The turret of a brick-built toy car needs a centre piece that carries two guns and two aerials. The datum is the middle of the roof area it stands on, at the top of the brick.

- It presses onto 4 × 2 studs, 4.8 mm across, 1.7 mm high, on an 8 mm pitch.
- Guns: each turns on a 4.98 mm friction pin pushed in from its side, on a cross-car axis 13.6 mm above the datum. The gun mounts start 8.1 mm off centre. The pins' 5.3 mm lips lie 0.1 to 0.9 mm off centre, and their 5.9 mm collars start 7.3 mm off centre.
- Aerials: a 4.75 mm cross axle enters from each side to 4.2 mm off centre, 8 mm aft and 5.6 mm up.
- A plate presses onto studs 12 mm aft, 9.6 mm above the datum.
- Loads: 30 N downward; 5 N sideways at a muzzle 59 mm from its pivot.
- 50,000 a year.

The base is a hollow ABS brick of 31.8 × 15.8 × 9.6 mm, so it grips all eight studs and takes the 30 N through its walls.

Two lugs rise from its middle, rounded at the top, with the gun holes 13.6 mm up. Each is 6.8 mm thick and ends 7.75 mm off centre, clear of the gun mounts. The gap of 1.9 mm between them lets both pins' lips spring out behind the lugs. A sideways knock at the muzzle puts 5 × 59 = 295 N mm on a lug. With the gun upright that bends the two 1.25 mm walls beside the hole, whose outer 0.6 mm the counterbore for the pin's collar thins to 0.7 mm. Together they have a section modulus of 16 mm³, so the stress is about 295/16 = 18 MPa, well within ABS.

The lugs take the place of the four middle studs, so studs stand only at the ends; the aft pair holds the plate.

For the aerials a cross hole runs right through, in a solid block under the roof, so both axles share one bore. Two slides meet in it, and each also forms one gun hole.

The model, in build123d:

```python
"""Turret core. A four by two brick with a cross hole for the aerials and two lugs for the guns."""

import functools
from build123d import *

PITCH = 8
BEAM_W, BEAM_T = 7.5, 7.8
FACE = BEAM_T / 2
DRAFT = 0.7
HOLE_D, CBORE_D, CBORE_DEPTH = 4.9, 6.1, 0.8
GRIP, LEAD_IN = 2.6, 0.15  # half the parallel length of a hole, and the flare at its mouth
LIP_ROOM_R = 2.8
CROSS_ARM, CROSS_EASY = 1.8, 1.85  # one slot of a cross hole grips; the other lets the ring go oval, so that an axle slides with 20 to 30 N
STUD_D, STUD_H, STUD_SEAT, TUBE_D, TUBE_BORE, PEG_D = 4.8, 1.7, 4.76, 6.56, 4.76, 3.22
PLATE_H, BRICK_H, BRICK_GAP, BRICK_ROOF = 3.2, 9.6, 0.1, 1.2
HIGH = (Align.CENTER, Align.CENTER, Align.MAX)
ALONG_Y = Rot(90, 0, 0)


@functools.cache
def pin_hole():
    """A pin hole along z with a counterbore at each end for lip and collar."""
    r, floor = HOLE_D / 2, FACE - CBORE_DEPTH
    half = [(r, GRIP), (r + 0.05, floor), (CBORE_D / 2 - 0.05, floor), (CBORE_D / 2, PITCH / 2), (0, PITCH / 2)]
    with BuildPart() as hole:
        with BuildSketch(Plane.XZ):
            Polygon(*[(x, -z) for x, z in reversed(half)], *half, align=None)
        revolve(axis=Axis.Z)
    return hole.part


@functools.cache
def half_pin_hole():
    """Only the upper half of a pin hole."""
    return pin_hole().split(Plane.XY)


def cross_outline(flare, slot):
    with BuildSketch() as cross:
        Rectangle(HOLE_D + 2 * flare, slot + 2 * flare)
        Rectangle(CROSS_EASY + 2 * flare, HOLE_D + 2 * flare)
    return cross.sketch


@functools.cache
def cross_hole(low=-PITCH / 2, grip_low=-GRIP, grip_high=GRIP, high=PITCH / 2, slot=CROSS_ARM):
    """A hole for a cross axle along z: its slot along x grips between the two middle heights, and it flares toward the ends."""
    levels = {low: LEAD_IN, high: LEAD_IN, grip_low: 0, grip_high: 0}
    with BuildPart() as hole:
        loft([Plane.XY.offset(z) * cross_outline(levels[z], slot) for z in sorted(levels)], ruled=True)
    return hole.part


def side_hole(at, lip_groove=True):
    """Cuts a pin hole square to the pull, its counterbore toward local +z; with lip_groove, the far counterbore is a groove that runs along the pull."""
    floor = FACE - CBORE_DEPTH
    add(at * half_pin_hole(), mode=Mode.SUBTRACT)
    with Locations(at):
        Cylinder(HOLE_D / 2, PITCH / 2, align=HIGH, mode=Mode.SUBTRACT)
    if lip_groove:
        centre = at * Pos(0, 0, -floor - CBORE_DEPTH)
        with BuildSketch(Plane((centre.position.X, centre.position.Y, centre.position.Z + (FACE + 0.1 if lip_groove == "through" else LIP_ROOM_R)))) as groove:
            Rectangle(CBORE_D, 2 * CBORE_DEPTH)
        extrude(groove.sketch, amount=-PITCH - 1, taper=-DRAFT, mode=Mode.SUBTRACT)


def studs(places, z):
    with BuildSketch(Plane.XY.offset(z)) as circles:
        with Locations(*places):
            Circle(STUD_D / 2)
    extrude(circles.sketch, amount=STUD_H)


def stud_grid(nx, ny):
    return [(PITCH * (i - (nx - 1) / 2), PITCH * (j - (ny - 1) / 2)) for i in range(nx) for j in range(ny)]


@functools.cache
def brick_room(nx, ny, height):
    """The hollow under a brick, less the tubes or pegs that grip the studs below."""
    with BuildPart() as room:
        with BuildSketch():
            Rectangle(PITCH * (nx - 1) + STUD_SEAT, PITCH * (ny - 1) + STUD_SEAT)
            if nx > 1 and ny > 1:
                with Locations(*stud_grid(nx - 1, ny - 1)):
                    Circle(TUBE_D / 2, mode=Mode.SUBTRACT)
                    Circle(TUBE_BORE / 2)
            elif nx > 1:
                with Locations(*stud_grid(nx - 1, 1)):
                    Circle(PEG_D / 2, mode=Mode.SUBTRACT)
        extrude(amount=height - BRICK_ROOF, taper=DRAFT if height > PLATE_H else 0)
    return room.part


def brick_outline(nx, ny):
    with BuildSketch() as outline:
        Rectangle(PITCH * nx - 2 * BRICK_GAP, PITCH * ny - 2 * BRICK_GAP)
    return outline.sketch


def round_bottom(length, width, top, axis):
    """A drafted block that hangs from z = top, its underside rounded about x or y at z = 0."""
    with BuildPart() as block:
        with BuildSketch(Plane.XY.offset(top)):
            Rectangle(length, width)
        extrude(amount=-top - FACE, taper=DRAFT)
        with BuildSketch(Plane.XZ if axis == "y" else Plane.YZ):
            SlotCenterToCenter(max(length - BEAM_W, 0.2) if axis == "y" else 0.2, BEAM_W)
            Rectangle(2 * length + width, top + 1, align=(Align.CENTER, Align.MIN))
        extrude(amount=length + width, both=True, mode=Mode.INTERSECT)
    return block.part


CORE_AXLE, CORE_PIVOT = (PITCH, 0, 5.6), (0, 0, 13.6)

with BuildPart() as core:
    extrude(brick_outline(4, 2), amount=BRICK_H, taper=DRAFT)
    add(brick_room(4, 2, BRICK_H), mode=Mode.SUBTRACT)
    add(Pos(CORE_AXLE) * round_bottom(BEAM_W - 0.3, 2 * PITCH - 2, BRICK_H - CORE_AXLE[2] - 0.5, "y"))
    for s in (1, -1):
        add(Pos(0, s * (PITCH / 2 + 0.35), CORE_PIVOT[2]) * Rot(180, 0, 0) * round_bottom(BEAM_W, BEAM_T - 1, CORE_PIVOT[2] - BRICK_H + 0.3, "y"))
    for s in (1, -1):
        side_hole(Location((0, s * PITCH / 2, CORE_PIVOT[2]), (-90 * s, 0, 0)), False)
    add(Pos(CORE_AXLE) * ALONG_Y * cross_hole(-PITCH, 1 - PITCH, PITCH - 1, PITCH), mode=Mode.SUBTRACT)
    studs([(x, y) for x, y in stud_grid(4, 2) if abs(x) > PITCH], BRICK_H)

result = core.part
```
